- Housing on a carriage's side for two cable connectors.
- Datum: that side face; x from the carriage's rear end, z above the machine bed, mm.
- Carriage: M3 threads at x 8.5 and 16.5, z 44.5. Its face spans z 35 to 48.5.
- Leads of 4.8 and 3 mm, with braided screens, leave the carriage at x 16 and 10.4, just under z 39. The thicker one arrives with its connector already soldered on.
- Two upright D-subs on a 1.5 mm plate face forward, 9.5 and 26 out, centred on z 32.5. Their M3 jack screws, 25 apart, reach 5.5 behind the plate.
- A plug behind the outer D-sub must be reachable from the rear.
- Fixed parts pass below, up to z 33 and 1 out from the datum face.
- Plugs are pulled by hand; 500 a year.

Plugging loads and a braided screen both favour metal, so I mill 6061-T6: a block 28.5 long, 34 wide and 32 high, open at the front.

- **Room:** 28.4 × 20 at the front for the connectors' rear shells. Beyond 8 mm it drops to 18 high, to pass under the mounting screws.
- **Mounting:** two M3 screws run through from the outer side, with heads sunk 10.
- **Cable window:** 7 high and open to the front, so the finished motor cable is laid in; a closed hole would have to pass its connector.
- **Step:** below z 33.8 the inner side stands back 2, clearing the fixed parts by 1 sideways and 0.8 above.
- **Hatch:** 25.4 × 15 in the rear wall, in a recess 3 deep for a lid with two M2.5 screws.
- **Jack threads:** M3, 6.5 deep.

CAD program (CadQuery, mm):

```python
"""Connector block. The carriage's side face is y = -74 and its rear end x = 95; forward is -x, outward -y, and z is above the machine bed.
It is open toward -x, and has a hatch toward +x."""

import cadquery as cq

THREAD_PITCH = {2.5: 0.45, 3: 0.5, 4: 0.7, 5: 0.8, 12: 1, 16: 1.5}
TAP_DRILL = {2.5: 2.05, 3: 2.5, 4: 3.3, 5: 4.2}
CLEARANCE = {2.5: 2.9, 3: 3.4, 4: 4.5, 5: 5.5}
RUN_OUT = 3  # pitches of drilled hole under a blind thread
CARRIAGE_X1 = 95
CARRIAGE_NEAR_Y = -74
LEDGE_Z = 48.5
DUCT_X, DUCT_W = 80, 15  # where the leads leave the carriage; sets the window's rear edge
SMALL_DEEP = 7  # M2.5 threads
BOX_L, BOX_W, BOX_H = 28.5, 34, 32
BOX_STEP, BOX_STEP_Z = 2, 33.8  # clears the fixed parts below
BOX_SCREW_XS, BOX_SCREW_Z = (78.5, 86.5), 44.5
BOX_SINK_D, BOX_SINK = 6, 10
ROOM_Y, ROOM_W, ROOM_H, ROOM_R = -91.8, 28.4, 20, 3.2
ROOM_FRONT, ROOM_DEEP, ROOM_STEP = 8, 24, 2  # lower behind, under the screws
WINDOW_Z, WINDOW_H, WINDOW_R = 36.5, 7, 3.2  # open to the front, so that the finished motor cable is laid in
HATCH_W, HATCH_H, HATCH_Z = 25.4, 15, 31.5  # in the back, to reach the plug behind the outer D-sub
LID_SINK = 3
LID_TOP_Z = 41
LID_PITCH, LID_SCREW_Z = 18, 19.5
DSUB_YS = (-83.5, -100)  # motor pins, signal socket
DSUB_JACKS = 25
JACK_DEEP = 6.5
BOX_X = CARRIAGE_X1 - BOX_L
BOX_Y = CARRIAGE_NEAR_Y - BOX_W
BOX_Z = LEDGE_Z - BOX_H / 2
BOX_LOW_Z = LEDGE_Z - BOX_H


def row(pitch, count, middle=0):
    return [middle + (k - (count - 1) / 2) * pitch for k in range(count)]


BOX_HOLES = [(x, BOX_SCREW_Z) for x in BOX_SCREW_XS]
LID_HOLES = [(y, LID_SCREW_Z) for y in row(LID_PITCH, 2, ROOM_Y)]
JACK_HOLES = [(z, y) for y in DSUB_YS for z in row(DSUB_JACKS, 2, BOX_Z)]


def pocket(x, z, w, h, deep):
    """A rounded room, centred on ROOM_Y and z, that runs from x along the block."""
    return cq.Workplane("YZ", origin=(x, ROOM_Y, z)).rect(w, h).extrude(deep).edges("|X").fillet(ROOM_R)


def holes(body, plane, origin, points):
    """The points on a face of the body, with the plane's normal out of the holes."""
    return body.copyWorkplane(cq.Workplane(plane, origin=origin)).pushPoints(points)


def tapped_hole(places, d, deep):
    return places.cboreHole(TAP_DRILL[d], d, deep, depth=deep + RUN_OUT * THREAD_PITCH[d])


inner, low = CARRIAGE_NEAR_Y, BOX_LOW_Z
block = (
    cq.Workplane("YZ", origin=(BOX_X, 0, 0))
    .polyline([
        (BOX_Y, low),
        (inner - BOX_STEP, low),
        (inner - BOX_STEP, BOX_STEP_Z),
        (inner, BOX_STEP_Z),
        (inner, LEDGE_Z),
        (BOX_Y, LEDGE_Z),
    ])
    .close()
    .extrude(BOX_L)
)
for step, deep in ((0, ROOM_FRONT), (ROOM_STEP, ROOM_DEEP)):
    block = block.cut(pocket(BOX_X, BOX_Z - step / 2, ROOM_W, ROOM_H - step, deep))

window = (
    cq.Workplane("XZ", origin=(DUCT_X + DUCT_W / 2 - BOX_L / 2, CARRIAGE_NEAR_Y, WINDOW_Z))
    .rect(BOX_L, WINDOW_H)
    .extrude(CARRIAGE_NEAR_Y - ROOM_Y - ROOM_W / 2 + ROOM_R)
    .edges("|Y")
    .fillet(WINDOW_R)
)
block = block.cut(window)

block = holes(block, "XZ", (0, BOX_Y, 0), BOX_HOLES).cboreHole(CLEARANCE[3], BOX_SINK_D, BOX_SINK, depth=BOX_W)
block = tapped_hole(holes(block, "ZY", (BOX_X, 0, 0), JACK_HOLES), 3, JACK_DEEP)

block = block.cut(pocket(CARRIAGE_X1, LID_TOP_Z - BOX_H / 2, ROOM_W, BOX_H, -LID_SINK))
block = block.cut(pocket(CARRIAGE_X1, HATCH_Z, HATCH_W, HATCH_H, ROOM_DEEP - BOX_L))
block = tapped_hole(holes(block, "YZ", (CARRIAGE_X1 - LID_SINK, 0, 0), LID_HOLES), 2.5, SMALL_DEEP)

result = block
```
